A relief valve's spring needs a lid that also steadies the moving poppet. The valve is set by its spring alone, so nobody may be able to change the setting or block the valve by tightening the lid. Heights are from the housing's top face, a 14 mm hexagon.

- Housing: M12 × 1 female thread, 6.3 mm deep. The poppet's 10.9 mm collar rises to 6.4 mm below the face.
- Spring: 8.5 mm outside. Its lower end stands 7.6 mm below the face, and it must be 8.1 mm long with the valve shut.
- Poppet: a 3 mm stem that reaches 2.9 mm above the face, with a 6.2 mm shoulder 0.7 mm below it. It lifts 1.2 mm and must stop there.
- The stem may stray 0.15 mm to either side.
- Force when fully open: under 100 N.
- Open to workshop air; 50,000 needed a year.

Spring and stop ask for the same thing: a floor 0.5 mm above the housing's face. That makes the spring 8.1 mm long and stops the poppet's shoulder after 1.2 mm. To hold this height, the lid's 14 mm hexagon seats flat on the housing. Further torque can't shorten the spring.

The threaded skirt reaches 4.8 mm down, which leaves 1.6 mm to the collar at full lift. A 1.3 mm relief at the top of the thread lets the hexagon seat fully. The pocket inside is 8.9 mm, 0.2 mm clear of the spring all round, and leaves a 0.9 mm wall at the relief; under 100 N that is plenty.

A 3.3 mm hole through the remaining 3 mm of head guides the stem and lets it pass out when the valve opens. The cap is turned from C360 hexagon bar, so the spanner flats come free. Thread, shoulder and pocket are cut in one chucking, to keep the floor square.

The part in CadQuery (millimetres):

```python
"""Relief cap. It seats the spring, guides the poppet's stem and stops its lift."""

from math import cos, pi, tan
import cadquery as cq

M12 = 12
RELIEF_AF = 14
POPPET_STEM = 3
CAP_THREAD, CAP_RELIEF, CAP_HEAD = -4.8, 1.3, 3.5  # the cap's head seats on the housing, so that it can't be screwed down further
CAP_POCKET, CAP_FLOOR, CAP_GUIDE = 8.9, 0.5, POPPET_STEM + 0.3

# The hexagon is chamfered at 30 degrees on both sides; the cones run out past its corners
corner, face = RELIEF_AF / cos(pi / 6), RELIEF_AF - 0.4
rim = corner + 1
lead = (rim - face) / 2 * tan(pi / 6)

CAP_OUTSIDE = [
    (0, CAP_THREAD),
    (M12 / 2 - 0.6, CAP_THREAD),
    (M12 / 2, CAP_THREAD + 0.6),
    (M12 / 2, -CAP_RELIEF),
    (10.7 / 2, -CAP_RELIEF),
    (10.7 / 2, 0),
    (face / 2, 0),
    (rim / 2, lead),
    (rim / 2, CAP_HEAD - lead),
    (face / 2, CAP_HEAD),
    (0, CAP_HEAD),
]

# Trims the piece to a hexagon, corners on x
flats = cq.Workplane("XY").polygon(6, corner).extrude(100, both=True)

cap = (
    cq.Workplane("XZ")
    .polyline(CAP_OUTSIDE)
    .close()
    .revolve(360, (0, 0, 0), (0, 1, 0))
    .intersect(flats)
)
cap = cap.faces("<Z").workplane(origin=(0, 0, 0)).hole(CAP_POCKET, CAP_FLOOR - CAP_THREAD)
cap = cap.faces("<Z").workplane(origin=(0, 0, 0)).hole(CAP_GUIDE)

result = cap
```
